- Two pins hang a short bar, which carries an air cylinder, under a plate. The bar turns up to 3° either way on the first; the second slides in a slot and keeps the bar level.
- Datum: the plate's top face. Nothing may stand above it. Each pin has a recess at least 15 wide.
- First pin: a plastic bearing, bore 8.04, from 2.5 to 11.6 below the datum.
- Second pin: a slot 8.5 wide between two PTFE washers, bore 8.4, which lie between 2.5 and 11.8 below the datum.
- Bar: its top lies 11.8 below the datum; 6 thick, with an M6 thread for each pin.
- Load: 121 N sideways, reversing, with up to 45 N along the axis.
- The pins go in from above. They must not clamp the bearing.
- 240 a year, clean room.

Both places have the same heights, so one pin can serve both. It is a shouldered screw, turned from 304.

The head is Ø14 x 2.2 and ends 0.3 below the plate's top while the pin hangs. Below it a journal of Ø7.96 runs 9.3 down to a shoulder, which tightens against the bar's top. The bearing is 9.1 long, so it keeps 0.2 of end play however hard the pin is tightened. Across, it has about 0.08. But a push from below lifts the pin by that end play, and a head 2.5 high, flush while the pin hangs, would then stand 0.2 above the plate, where nothing may. At 2.2 high it stays 0.1 below the plate's top.

The M6 end is 10 long. It passes through the 6 mm bar and takes a thin nut, 3 high, as a lock. A relief of Ø4.6, 2 wide, lets the thread run out so that the shoulder seats flat. It is also the weakest section. The side load acts 6.75 above its lower end: 121 x 6.75 / 9.56 mm³ = 85 MPa, even without help from the shoulder; the axial load adds 3.

A slot 1.6 wide and 1.4 deep in the head takes a screwdriver.

CAD program (build123d, mm):

```python
"""Rocker pin. The rocker is the bar, LIFT the plate. z = 0 is the head's underside, 2.5 below the plate's top face."""

from build123d import *

RELIEF = {5: (3.8, 2), 6: (4.6, 2), 20: (18.4, 2)}  # behind a turned thread: across, wide
PLAY = 0.04
LIFT_Z = 150
LIFT_T = 10
LIFT_TOP = LIFT_Z + LIFT_T
ROCKER_T = 6
ROCKER_THREAD = 10
SLIDE_PLAY = 0.2
SLIDE_WASHER_T = 1.6
ROCKER_Z = LIFT_Z - SLIDE_PLAY - SLIDE_WASHER_T - ROCKER_T
ROCKER_PIN_D = 8
ROCKER_HEAD_D = 14
ROCKER_HEAD_H = 2.5  # the room for the head, up to the plate's top
ROCKER_HEAD_SINK = SLIDE_PLAY + 0.1  # the hanging head ends this far below the top, since a push from below lifts it by the play
ROCKER_PIN_L = LIFT_TOP - ROCKER_HEAD_H - ROCKER_Z - ROCKER_T
ROCKER_SLOT = (1.6, 1.4)
HIGH = (Align.CENTER, Align.CENTER, Align.MAX)


def turned(*points, rounded=None):
    """Revolves a half section of (radius, z) about z. rounded: {radius: its corners}."""
    with BuildSketch(Plane.XZ) as half:
        Polygon(*points, align=None)
        for radius, places in (rounded or {}).items():
            fillet(corners(half, *places), radius)
    revolve(half.sketch.faces(), Axis.Z)


def corners(sketch, *points):
    """The sketch's corners nearest to the points."""
    return [sketch.vertices().sort_by_distance((*p, 0))[0] for p in points]


r, head, end = (ROCKER_PIN_D - PLAY) / 2, ROCKER_HEAD_D / 2, -ROCKER_PIN_L - ROCKER_THREAD
neck, relief, top = RELIEF[6][0] / 2, -ROCKER_PIN_L - RELIEF[6][1], ROCKER_HEAD_H - ROCKER_HEAD_SINK
with BuildPart() as pin:
    turned((0, end), (2.4, end), (3, end + 0.6), (3, relief), (neck, relief), (neck, -ROCKER_PIN_L), (r, -ROCKER_PIN_L),
           (r, 0), (head, 0), (head, top - 0.3), (head - 0.3, top), (0, top))
    with Locations((0, 0, top)):
        Box(ROCKER_HEAD_D, *ROCKER_SLOT, align=HIGH, mode=Mode.SUBTRACT)

result = pin.part
```
